The last bending link of a robot wrist also houses the servo that rolls the tool. Origin: the wrist centre, with x the bend axis and z toward the tool.

The body turns between two cheeks at x = ±37, and must stay within 76 mm of the bend axis at the rear. On the left a reducer's output face lies at x = -32: 56 mm across, six M4 threads on a 30 mm circle, and a 3 mm dowel on that circle. Round it the reducer's fixed bearing ring, 63 mm across, ends at x = -36. On the right a 40 x 52 x 7 bearing has its outer face at x = 35.5, and the servo's cables come in through it.

The servo is 40 mm square, with a plug 3 mm proud, and reaches from z = 56 back to z = -40. Its carrier meets the body at z = 58, with a 64 mm spigot and six M4 on a 71 mm circle.

Peak bending torque is 43 N m. Overspray outside. 200 a year.

The servo's carrier needs a true round register, so I start from round 6061-T6 bar, turned to 88 mm. Flats milled at x = ±35.5 leave 1.5 mm to each cheek, and 0.5 mm to the reducer's fixed ring. The rear is rounded by 18 mm, which brings the swept radius to about 58 mm, well inside the limit.

A pocket 48 x 54 mm is milled from the front to z = -42. It clears the plug by 1 mm and the back of the servo by 2 mm. The wall toward the reducer is 8 mm thick, and its screws go in from the pocket, with their heads sunk 4 mm. They must be fitted before the servo.

On the right the bearing's outer ring is pressed into its seat, and a 47 mm window behind it lets the cables in. The dowel is pressed into the body, so its force spares the reducer. A 4 mm reamed hole takes a zero gauge. The outside is painted.

The model, in build123d:

```python
"""Wrist body."""

import math
from typing import NamedTuple
from build123d import *

STOCK = 3  # machining stock on castings
GRIP, PIN_GRIP = 0.02, 0.03  # off the diameter of a bearing's seat (N7), and of a hole that an m6 pin is pressed into
PIN_PLAY = 0.03
GAUGE_D, GAUGE_DEEP = 4, 6  # at the zero of axes 2 to 6 a two-pin gauge goes into a reamed hole on each side of the joint


class Reducer(NamedTuple):
    """Along its axis from the seat of its flange: the pilot lies behind, the output in front."""
    od: float; flange: float; pilot: float; behind: float; out_d: float; out: float; bore: float
    pcd: float; count: int; bolt: int; out_pcd: float; out_count: int; out_bolt: int; pin: int


REDUCER_4 = Reducer(110, 12, 90, 26, 85, 20, 38, 101, 8, 4, 68, 8, 4, 4)  # hollow strain wave, size 25
REDUCER_5 = Reducer(79, 8, 60, 10, 56, 26, 14, 71, 6, 4, 30, 6, 4, 3)  # strain wave, size 17, with input shaft
REDUCER_6 = Reducer(79, 8, 60, 10, 58, 26, 8, 71, 6, 4, 50, 8, 4, 4)  # strain wave, size 17
STRAIN_WAVE = (REDUCER_4, REDUCER_5, REDUCER_6)
REDUCER_5_X = -58
BODY_D, BODY_FLAT, BODY_REAR, BODY_FRONT, BODY_POCKET = 88, 35.5, -48, 58, (48, 54)
MOTOR_6_Z = 56
WRIST_BEARING = (40, 52, 7)  # 61808
PITCH = {3: 0.5, 4: 0.7, 5: 0.8, 6: 1, 8: 1.25, 10: 1.5, 12: 1.75, 16: 2, 20: 1.5, 32: 1.5}
UP = (Align.CENTER, Align.CENTER, Align.MIN)
CUT = Mode.SUBTRACT


def across_x(x, y=0, z=0):
    return Plane((x, y, z), (0, 1, 0), (1, 0, 0))


def across_z(z, x=0, y=0):
    return Plane((x, y, z), (1, 0, 0), (0, 0, 1))


def polar(r, angle):
    return r * math.cos(math.radians(angle)), r * math.sin(math.radians(angle))


def bolt_circle(pcd, count, start=0):
    return [polar(pcd / 2, start + 360 * k / count) for k in range(count)]


def corners(w, h):
    return [(w / 2, h / 2), (-w / 2, h / 2), (-w / 2, -h / 2), (w / 2, -h / 2)]


def oblong(w, h, r, x=0, y=0):
    """The corner circles of a rounded rectangle."""
    return [(x + a, y + b, r) for a, b in corners(w - 2 * r, h - 2 * r)]


def hull(circles):
    """The face inside a band drawn round circles (x, y, r), given anticlockwise."""
    if len(circles) == 1:
        x, y, r = circles[0]
        return Face(Wire.make_circle(r, Plane((x, y, 0))))
    ways = []
    for (x, y, r), (u, v, s) in zip(circles, circles[1:] + circles[:1]):
        ways.append(math.degrees(math.atan2(v - y, u - x) - math.acos((r - s) / math.hypot(u - x, v - y))))
    on = lambda c, angle: Vector(c[0], c[1]) + Vector(*polar(c[2], angle))
    edges = []
    for k, c in enumerate(circles):
        a, b = ways[k - 1], ways[k]
        edges.append(Edge.make_three_point_arc(on(c, a), on(c, a + (b - a) % 360 / 2), on(c, b)))
        edges.append(Edge.make_line(on(c, b), on(circles[(k + 1) % len(circles)], b)))
    return Face(Wire(edges))


def outline(points):
    """The face inside a polygon; a third number rounds that corner."""
    face = Face(Wire.make_polygon([(*p[:2], 0) for p in points]))
    for p in points:
        if len(p) > 2:
            face = face.fillet_2d(p[2], [face.vertices().sort_by_distance((*p[:2], 0))[0]])
    return face


def turn(profile, plane=Plane.XY, mode=Mode.ADD):
    """Revolves a profile of (radius, height) about the plane's normal."""
    side = Plane(plane.origin, plane.x_dir, -plane.y_dir)
    revolve(side * outline(profile), Axis(plane.origin, plane.z_dir), mode=mode)


def prism(face, start, end, plane=Plane.XY, mode=Mode.ADD):
    extrude(plane.offset(start) * face, end - start, dir=plane.z_dir, mode=mode)


class Holes(NamedTuple):
    """A pattern of holes. Their mouths lie on face and look along side; kind: drill, tap, tap through, ream or ream through; sink: a countersink's diameter."""
    face: Plane; side: int; spots: list; d: float; depth: float; kind: str = "drill"; head: tuple = (); sink: float = 0

    def places(self, lift=0):
        flip = Rot(180 * (self.side < 0), 0, 0)
        return [self.face.location * Pos(u, v, self.side * lift) * flip for u, v in self.spots]

    def threads(self):
        return [{"male": False, "d": self.d, "pitch": PITCH[self.d], "from": list(a.position), "to": list(b.position)}
                for a, b in zip(self.places(), self.places(-self.depth))]

    def cut(self):
        steps = [(self.d, self.depth), *([self.head] if self.head else [])]
        if self.kind == "tap":
            steps.append((self.d - PITCH[self.d], self.depth + 3 * PITCH[self.d]))
        if self.sink:
            with Locations(*self.places(-self.sink / 2)):
                Cone(0, self.sink / 2, self.sink / 2, align=UP, mode=CUT)
        for d, depth in steps:
            with Locations(*self.places(-depth)):
                Cylinder(d / 2, depth, align=UP, mode=CUT)


class Seat(NamedTuple):
    """A round recess with a lead-in, centred on face; fit: it is finished to H7, or to N7 if a bearing is pressed into it."""
    face: Plane; side: int; d: float; depth: float; lead: float = 0.6; fit: bool = True

    def cut(self):
        r, s = self.d / 2, self.side
        mouth = [(r, -s * self.lead), (r + self.lead, 0)] if self.lead else [(r, 0)]
        turn([(0, -s * self.depth), (r, -s * self.depth), *mouth, (0, 0)], self.face, CUT)


class Flat(NamedTuple):
    """A machined face: inside its outline all that stands above it, up to high, is taken off. keep: the diameter of a spigot that stays."""
    face: Plane; side: int; circles: list; high: float = STOCK + 1; keep: float = 0

    def cut(self):
        face = hull(self.circles) - hull([(0, 0, self.keep / 2)]) if self.keep else hull(self.circles)
        prism(face, 0, self.side * self.high, self.face, CUT)


def machine(*features):
    for feature in features:
        feature.cut()


def case_spots(r):
    return bolt_circle(r.pcd, r.count, 180 / r.count)


def output_spots(r):
    return bolt_circle(r.out_pcd, r.out_count, 180 / r.out_count)


def pin_spots(r):
    return [(-r.out_pcd / 2, 0)]


def pin_fits(r):
    """The holes for a clocking pin, in the link and in the reducer. No anvil reaches behind a strain-wave unit's output, so there the link holds the pin."""
    return (r.pin - PIN_GRIP, r.pin + PIN_PLAY) if r in STRAIN_WAVE else (r.pin + PIN_PLAY, r.pin - PIN_GRIP)


def pin_hole(face, side, r, depth):
    """Takes the pin that clocks a link on its reducer."""
    return Holes(face, side, pin_spots(r), pin_fits(r)[0], depth, "ream through")


def radial(plane, r, angle):
    """The face that touches a barrel whose axis is the plane's normal."""
    return Plane(plane.from_local_coords((*polar(r, angle), 0)), plane.z_dir, plane.from_local_coords((*polar(1, angle), 0)) - plane.origin)


def gauge_hole(plane, r, angle):
    return Holes(radial(plane, r, angle), 1, [(0, 0)], GAUGE_D, GAUGE_DEEP, "ream")


def turned(profile, *features):
    with BuildPart() as p:
        turn(profile)
        machine(*features)
    return p.part


BODY_SPIGOT, OUTPUT_5 = 64, REDUCER_5_X + REDUCER_5.out
WRIST_BODY = [(0, BODY_REAR), (BODY_D / 2, BODY_REAR, 18), (BODY_D / 2, BODY_FRONT), (BODY_SPIGOT / 2 + 0.4, BODY_FRONT), (BODY_SPIGOT / 2, BODY_FRONT - 0.4),
              (BODY_SPIGOT / 2, MOTOR_6_Z - 0.5), (0, MOTOR_6_Z - 0.5)]
BODY_FLATS = {s: Flat(across_x(s * BODY_FLAT, 0, 12), s, oblong(80, 150, 10), 10) for s in (1, -1)}
BODY_BAY = Flat(across_z(BODY_REAR + 6), 1, oblong(*BODY_POCKET, 10.5), MOTOR_6_Z - BODY_REAR - 6)
BODY_TAPS = Holes(across_z(BODY_FRONT), 1, case_spots(REDUCER_6), 4, 13, "tap")
BODY_PILOT = Seat(across_x(-BODY_FLAT), -1, REDUCER_5.out_d, BODY_FLAT + OUTPUT_5)
BODY_BEARING = Seat(across_x(BODY_FLAT), 1, WRIST_BEARING[1] - GRIP, WRIST_BEARING[2])
BODY_WINDOW = Seat(across_x(BODY_FLAT - WRIST_BEARING[2]), 1, WRIST_BEARING[1] - 5, 6, 0, False)
BODY_HOLES = Holes(across_x(-BODY_POCKET[0] / 2), 1, output_spots(REDUCER_5), 4.5, 8, head=(7.5, 4))
BODY_PIN = pin_hole(across_x(OUTPUT_5), -1, REDUCER_5, BODY_HOLES.depth)
BODY_GAUGE = gauge_hole(Plane.XY, BODY_D / 2, -90)

result = turned(WRIST_BODY, BODY_BAY, BODY_TAPS, BODY_FLATS[-1], BODY_PILOT, BODY_FLATS[1], BODY_BEARING, BODY_WINDOW, BODY_HOLES, BODY_PIN, BODY_GAUGE)
```
